A 1.4 kg battery pack must not rattle in its box when the robot drives over rubble, and this part presses it home from the door. With the door shut, the pack's face is 4 mm from the door's lining, which is itself 4 mm of soft closed-cell sponge (23 kPa at 25 % squeeze); behind the lining, the door has solid metal only in a strip 49 mm wide between two windows. Each pack has one pad, which is glued to the lining and may push with no more than 15 N so that the door still shuts by hand, from −15 to +50 °C; 400 a year.

A hard block would need an exact gap, so the pad is soft too. I use the lining's own closed-cell sponge, laser-cut from 5 mm sheet.

In the 4 mm gap, pad and lining together are 9 mm of sponge squeezed by 1 mm, or 11 %. That gives about 10 kPa. On 24 × 40 mm this is 10 N, below the 15 N limit and enough to keep the pack on its seat in ordinary driving; a hard jolt may still lift it for a moment, and the sponge catches it.

The 24 mm width fits the 49 mm strip of solid metal with about 12 mm to spare on each side, so the pad never pushes the lining out through a window. The corners have a 4 mm radius, which leaves no sharp tip to peel.

The part in CadQuery (millimetres):

```python
"""Pack pad."""

import cadquery as cq

PACK_PAD = (24, 40, 5)

result = (
    cq.Workplane("XY")
    .box(*PACK_PAD, centered=(True, True, False))
    .edges("|Z")
    .fillet(4)
)
```
